The fixed half of a wire feeder's case keeps spatter off the wire drive and holds the hinges of the opening half. With x from the front, y from the middle and z from the underside, the case is 256 mm long and its inner frame runs from x = 2 to 254. It has flat flanges at z = 194.5 with screw positions x = 11 and 245, y = 8 and 48, and a side flange at y = 86.5 with screws at x = 50 and 206, z = 11; all are 2.9 mm tapping screws. The frame's end walls are cut off at the upper corner from (y 86, z 168) to (56, 194). The opening half starts at y = −5.5. Two hinges take 2.9 mm tapping screws at x = 46, 70, 186 and 210, y = 7. A lead pack enters at x = 190, z = 132 through an M32 gland and tugs at it lightly. 200 yearly.

One sheet can close side, corner and top, so the cover is a single strip of 1.5 mm DC01 with two bends. It follows the frame's cut-off corner, with a bevel 30 mm wide and 26 high on the outside. The bevel also stiffens the long free sheet.

The top ends at y = −4.5, which leaves a 1 mm gap to the opening half. Six 3.4 mm holes pass the tapping screws into the frame. The hinge holes are 2.3 mm pilots instead, since those screws bite into this sheet.

The gland needs a flat place wide enough for its nut. The side wall is flat up to z = 170, so a 32.5 mm hole at z = 132 has room.

It is laser cut, brushed in the flat, bent and powder coated. No tool is made for it, which suits 200 a year.

The part in FreeCAD (millimetres):

```python
"""Feeder cover."""

import math

import FreeCAD as App
import Part
from FreeCAD import Vector

CLEAR = {3: 3.4, 4: 4.5, 5: 5.5, 6: 6.6, 8: 9, 10: 11, 12: 13.5}  # ISO 273 medium


def grid(us, vs):
    return tuple((u, v) for u in us for v in vs)


def both(size, middle=0):
    return middle - size, middle + size


SHEET = 1.5
SMALL_PILOT = 2.3
WELD_PACK_D = 25
FEEDER_L = 256
FEEDER_HALF = 88
FEEDER_H = 196
FEEDER_BEVEL = (30, 26)
FEEDER_SPLIT = -5
COVER_SCREWS = grid((11, FEEDER_L - 11), (8, 48))
SKIRT_SCREWS = grid((50, FEEDER_L - 50), [11])
HINGE_X = both(70, FEEDER_L / 2)
FEEDER_INLET = (190, 132)
GLANDS = {"Feeder gland": (32, WELD_PACK_D)}


def joined(arcs):
    """A face bounded by these points and three-point arcs, with straight lines between them."""
    edges = []
    for arc, after in zip(arcs, arcs[1:] + arcs[:1]):
        if len(arc) == 3:
            edges.append(Part.Arc(*arc).toShape())
        if (arc[-1] - after[0]).Length > 1e-6:
            edges.append(Part.makeLine(arc[-1], after[0]))
    return Part.Face(Part.Wire(edges))


def outline(start, *corners):
    """A polygon of corners (y, z, radius) at x = start."""
    points, arcs = [Vector(start, y, z) for y, z, _ in corners], []
    for k, (corner, p) in enumerate(zip(corners, points)):
        radius = corner[2]
        if not radius:
            arcs.append([p])
            continue
        a = (points[k - 1] - p).normalize()
        b = (points[(k + 1) % len(points)] - p).normalize()
        half = a.getAngle(b) / 2
        setback = radius / math.tan(half)
        middle = p + (a + b).normalize() * (radius / math.sin(half) - radius)
        arcs.append([p + a * setback, middle, p + b * setback])
    return joined(arcs)


def folded(start, end, path, t=SHEET):
    """Bent sheet: path is one face, the metal lies to its left, and the inner radius is the thickness."""
    points = [Vector(0, *p) for p in path]
    lefts = [Vector(0, a.z - b.z, b.y - a.y).normalize() for a, b in zip(points, points[1:])]
    near, far = [], []
    for p, a, b in zip(points, lefts[:1] + lefts, lefts + lefts[-1:]):
        turn, q = a.cross(b).x, p + (a + b) * (t / (1 + a.dot(b)))
        radii = (0, 0) if abs(turn) < 1e-6 else (2 * t, t) if turn > 0 else (t, 2 * t)
        near.append((p.y, p.z, radii[0]))
        far.append((q.y, q.z, radii[1]))
    return outline(start, *near, *far[::-1]).extrude(Vector(end - start, 0, 0))


def feeder_shoulder(inset):
    """The two corners of the case's bevel on the +y side."""
    return (FEEDER_HALF - inset, FEEDER_H - FEEDER_BEVEL[1] - inset), (FEEDER_HALF - FEEDER_BEVEL[0] - inset, FEEDER_H - inset)


def hinge_spots(side):
    return tuple((x + dx, FEEDER_SPLIT + side * 12) for x in HINGE_X for dx in both(12))


def top_holes(d, spots):
    return [Part.makeCylinder(d / 2, 3 * SHEET, Vector(x, y, FEEDER_H - 2 * SHEET)) for x, y in spots]


def skirt_holes(d, spots):
    return [Part.makeCylinder(d / 2, 3 * SHEET, Vector(x, FEEDER_HALF - 2 * SHEET, z), Vector(0, 1, 0)) for x, z in spots]


def make_feeder_cover():
    piece = folded(0, FEEDER_L, [(FEEDER_HALF, 0), *feeder_shoulder(0), (FEEDER_SPLIT + 0.5, FEEDER_H)])
    holes = top_holes(CLEAR[3], COVER_SCREWS) + top_holes(SMALL_PILOT, hinge_spots(1))
    holes += skirt_holes(CLEAR[3], SKIRT_SCREWS) + skirt_holes(GLANDS["Feeder gland"][0] + 0.5, [FEEDER_INLET])
    return piece.cut(holes)


result = make_feeder_cover()
Part.show(result)
```
